A sliding lens barrel in a microscope objective is pushed forward by a spring. This part closes the rear, carries the spring and stops the barrel. Datum: the body's rear face, forward positive.

1. Body: internal thread 17.5 x 0.5, 3.5 deep. The rear end is inside a mounting thread with a core of about 19.3, which nothing may overhang.
2. Room behind the datum: 1.3 mm.
3. Spring: 11.2 outside, 0.7 wire; its rear end stands at 0.2.
4. Barrel: its rear face, a ring from 14 to 16.6 across, must be stopped at 3.2. Worst push 100 N.
5. Light leaves through the middle: 4.5 wide on the axis, up to 10 from the edge of the field. Stray light must be absorbed.
6. Fitted and removed with a key, 0.3 N m.
7. 20,000 needed yearly.

One turned ring of brass C360 does all three jobs. Its 17.5 mm thread runs up to a 19 mm flange, 0.8 mm thick, which seats on the body and so fixes the height of the barrel's stop. The front rim meets the barrel over 61 mm², so 100 N gives 1.6 MPa.

The spring stands in an 11.5 mm pocket on a 1 mm floor. The opening is a compromise. Light from the field's edge needs 10 mm, but the spring's inside is 9.8 mm, so a 10 mm hole would undercut its seat. I use 9 mm and accept a slightly darker edge.

Two notches, 1.5 mm wide and 1 mm deep, take the key. They stop 6.6 mm from the axis, leaving 0.85 mm to the pocket. A relief between flange and thread lets the cover seat fully, and the whole ring is blackened against stray light.

CAD program (CadQuery, mm):

```python
"""Rear cover. Z = 0 is the flange's rear face, 0.8 behind the brief's datum; +Z is forward."""

import cadquery as cq

EDGE = 0.2  # broken edges
LEAD_IN = 0.4
RELIEF_W = 1
COVER_D, COVER_FLANGE, COVER_L = 19, 0.8, 4
COVER_THREAD, COVER_FLOOR, COVER_APERTURE = 17.5, 1, 9
COVER_NOTCH_ROOT = 6.6  # two notches in the rim take a key
KEY_W = 1.5
KEY_DEPTH = 1
SPRING_POCKET = 11.5

cover = (
    cq.Workplane("XZ")
    .polyline([
        (COVER_APERTURE / 2, 0),
        (COVER_D / 2 - EDGE, 0),
        (COVER_D / 2, EDGE),
        (COVER_D / 2, COVER_FLANGE),
        (COVER_THREAD / 2 - LEAD_IN, COVER_FLANGE),
        (COVER_THREAD / 2 - LEAD_IN, COVER_FLANGE + RELIEF_W),
        (COVER_THREAD / 2, COVER_FLANGE + RELIEF_W),
        (COVER_THREAD / 2, COVER_L - LEAD_IN),
        (COVER_THREAD / 2 - LEAD_IN, COVER_L),
        (SPRING_POCKET / 2 + EDGE, COVER_L),
        (SPRING_POCKET / 2, COVER_L - EDGE),
        (SPRING_POCKET / 2, COVER_FLOOR),
        (COVER_APERTURE / 2, COVER_FLOOR),
    ])
    .close()
    .revolve(360, (0, 0), (0, 1))
)

notches = (
    cq.Workplane("XY")
    .pushPoints([(COVER_D / 2, 0), (-COVER_D / 2, 0)])
    .slot2D(COVER_D - 2 * COVER_NOTCH_ROOT, KEY_W)
    .extrude(KEY_DEPTH)
)

result = cover.cut(notches)
```
